A toy drone's camera head tilts by hand, from level to 90° down, and must stay where it is put. Design the left support, which should look like a gimbal motor. From the point where the tilt axis crosses the centreline, the head's side face is 8.5 mm out. Its 2.0 mm stub axle ends at 11.5 mm and carries an O-ring, 2 mm inside and 1 mm thick. A stop lug on the head reaches 9.7 mm out, between radii of 2.85 and 3.8 mm; with the head level it stands above the axis and reaches 1.6 mm forward of it. The body's front wall is 8.0 mm behind the axis and 0.9 mm thick. It has a notch from 8.6 to 10.0 mm out, starting 4.7 mm below the axis, and another moulding closes the notch 2.5 mm above it. The nose overhead leaves 9.0 mm. Volume: 200,000 a year.

The support has to give friction, two stops and a fixing, all in one ABS moulding.

The axle runs in a 2.2 mm bore. In front of it is a ring seat of 3.65 mm, which leaves the 1 mm ring 0.83 mm of room; that 17% squeeze holds the head. Round the seat runs a curved slot, 1.2 mm deep, whose two flat ends catch the lug at level and at 90°. The rest of that ring is cored out, with 1.0 mm left behind each stop.

A stay 1.2 mm thick drops into the wall's notch. Blocks in front of and behind the wall keep it from sliding, and the moulding above traps it, so it takes no screw.

The visible body is a round of 9.6 mm diameter with a bevelled face. A half-round second "motor" and a dummy screw head complete the gimbal look at no added piece.

The part in build123d (millimetres):

```python
"""Left cheek."""

import functools
import math
from build123d import *

WALL = 0.9  # WALL + GAP is left behind each stop
DRAFT = 0.6
SLOPE = math.tan(math.radians(DRAFT))
GAP = 0.1
Z_CHIN = 18
FRONT_Y = -28.5
CAMERA_Y = -36.5
CAMERA_Z = 15.5
AXLE_D, AXLE_END, RING_CORD, RING_SEAT_D = 2, 11.5, 1, 3.65
STOP_IN, STOP_OUT, STOP_W = 2.85, 3.7, 1.6
GIMBAL_IN, GIMBAL_R, GIMBAL_OUT, GIMBAL_FACE, GIMBAL_FACE_R = 8.7, 4.8, 12.3, 13.6, 2.6
STAY_T, STAY_BOTTOM, STAY_BLOCK, STAY_RIB, ROLL_Z, ROLL_R = 1.2, -4.7, 11.8, 10.9, 5.7, 1.9
STAY_HEAD_Y, STAY_HEAD_R, STAY_HEAD_H = 5.4, 1.5, 0.9  # a moulded dummy screw head
UP = 1
ON_BASE = (Align.CENTER, Align.CENTER, Align.MIN)


def outline(points, at=0.0, inset=0.0, plane=Plane.XY):
    """A sketch through corners (x, y) or (x, y, radius), with every side moved in by inset."""
    count = len(points)
    corners = [Vector(*p[:2]) for p in points]
    turn = math.copysign(1, sum(corners[k - 1].cross(corners[k]).Z for k in range(count)))
    runs = []
    for k, corner in enumerate(corners):
        a, b = (corner - corners[k - 1]).normalized(), (corners[(k + 1) % count] - corner).normalized()
        mitre = Vector(-a.Y - b.Y, a.X + b.X) * (turn / (1 + a.dot(b)))
        corner = corner + mitre * inset
        if len(points[k]) == 2:
            runs.append([corner])
            continue
        convex = math.copysign(1, a.cross(b).Z) * turn
        radius = points[k][2] - inset * convex
        reach = radius * abs(a.cross(b).Z) / (1 + a.dot(b))
        runs.append([corner - a * reach, corner + (mitre - mitre.normalized()) * (radius * convex), corner + b * reach])
    edges = []
    for k, run in enumerate(runs):
        edges += [Edge.make_three_point_arc(*run)] if len(run) == 3 else []
        edges.append(Edge.make_line(run[-1], runs[(k + 1) % count][0]))
    return plane.offset(at).from_local_coords(Face(Wire(edges)))


def pad(points, z0, z1, narrows=0, true_at=None, inset=0.0, plane=Plane.XY, mode=Mode.ADD):
    """Extrudes an outline from z0 to z1, with draft if it narrows UP or DOWN; it has its size at true_at, else at its wide end."""
    if not narrows:
        return extrude(outline(points, z0, inset, plane), z1 - z0, dir=plane.z_dir, mode=mode)
    true_at = (z0 if narrows == UP else z1) if true_at is None else true_at
    return loft([outline(points, z, inset + narrows * (z - true_at) * SLOPE, plane) for z in (z0, z1)], ruled=True, mode=mode)


def pocket(*args, **more):
    return pad(*args, **more, mode=Mode.SUBTRACT)


def boss(d, z0, z1, narrows=0, mode=Mode.ADD):
    """A round boss at each of the current locations; with draft, d holds at its narrow end."""
    wide = d / 2 + (z1 - z0) * SLOPE
    with Locations((0, 0, z0)):
        if narrows:
            Cone(*((wide, d / 2) if narrows == UP else (d / 2, wide)), z1 - z0, align=ON_BASE, mode=mode)
        else:
            Cylinder(d / 2, z1 - z0, align=ON_BASE, mode=mode)


def bore(d, z0, z1, narrows=0):
    boss(d, z0, z1, narrows, Mode.SUBTRACT)


def rect(x0, x1, y0, y1, *radius):
    return [(x0, y0, *radius), (x1, y0, *radius), (x1, y1, *radius), (x0, y1, *radius)]


SIDEWAYS = Location((0, 0, 0), (0, 90, 0))  # turns z onto the tilt axis


@functools.cache
def make_left_cheek():
    """A dummy gimbal motor, whose stay is trapped in a notch of the body's front wall."""
    wall, stay_out, stay_top = FRONT_Y - CAMERA_Y, GIMBAL_IN + STAY_T, Z_CHIN - CAMERA_Z
    with BuildPart() as stop_slot:
        with Locations(SIDEWAYS):
            boss(2 * STOP_OUT + 0.4, GIMBAL_IN, GIMBAL_IN + 1.2)
            bore(2 * STOP_IN - 0.2, GIMBAL_IN, GIMBAL_IN + 1.2)
        pad(rect(-5, 0, -STOP_W, 5), GIMBAL_IN, GIMBAL_OUT, plane=Plane.YZ, mode=Mode.INTERSECT)
    with BuildPart() as coring:
        with Locations(SIDEWAYS):
            boss(2 * STOP_OUT, GIMBAL_IN, GIMBAL_OUT - 0.7)
            bore(2 * STOP_IN - 0.2, GIMBAL_IN, GIMBAL_OUT)
        pocket(rect(-5, WALL + GAP, -STOP_W - WALL - GAP, 5), GIMBAL_IN, GIMBAL_OUT, plane=Plane.YZ)
    with BuildPart() as cheek:
        profile = [(GIMBAL_IN, 0), (GIMBAL_IN, GIMBAL_R), (GIMBAL_OUT, GIMBAL_R - (GIMBAL_OUT - GIMBAL_IN) * SLOPE), (GIMBAL_FACE, GIMBAL_FACE_R), (GIMBAL_FACE, 0)]
        revolve(outline(profile), Axis.X)
        stay = [(2, STAY_BOTTOM + 1), (4.5, STAY_BOTTOM), (wall + 2.2, STAY_BOTTOM), (wall + 2.2, stay_top), (wall, stay_top), (wall, ROLL_Z + ROLL_R), (-0.5, ROLL_Z + ROLL_R), (-0.5, 4.3), (2, 4)]
        pad(stay, GIMBAL_IN, stay_out, plane=Plane.YZ)
        pad(rect(wall - 2.4, wall + 0.05, STAY_BOTTOM, stay_top), stay_out, STAY_BLOCK, plane=Plane.YZ)
        pad(rect(wall - 3.4, wall - 2.4, STAY_BOTTOM + 0.3, stay_top), stay_out, STAY_RIB, plane=Plane.YZ)
        head = [(0, stay_top), (STAY_HEAD_R, stay_top), (STAY_HEAD_R, stay_top + STAY_HEAD_H, 0.5), (0, stay_top + STAY_HEAD_H)]
        upright = Axis((stay_out, STAY_HEAD_Y, 0), (0, 0, 1))
        revolve(outline([(STAY_HEAD_Y + r, *rest) for r, *rest in head], stay_out, plane=Plane.YZ), upright, -180)
        pad(rect(wall + 1.2, wall + 2.2, STAY_BOTTOM, stay_top), stay_out, STAY_BLOCK - 0.5, plane=Plane.YZ)
        roll = [(0, -0.5), (ROLL_R - 0.6, -0.5), (ROLL_R, 0.3), (ROLL_R, 2.2), (ROLL_R - 0.3, 2.4), (ROLL_R - 0.3, wall), (0, wall)]
        axis = Axis((stay_out, 0, ROLL_Z), (0, 1, 0))
        revolve(outline([(stay_out + r, y) for r, y in roll], ROLL_Z).rotate(axis, -90), axis, 180)
        with Locations(SIDEWAYS):
            bore(AXLE_D + 0.2, GIMBAL_IN, AXLE_END + 0.3)
            bore(RING_SEAT_D, GIMBAL_IN, GIMBAL_IN + RING_CORD + 0.3)
        add([stop_slot.part, coring.part], mode=Mode.SUBTRACT)
    return cheek.part


result = make_left_cheek()
```
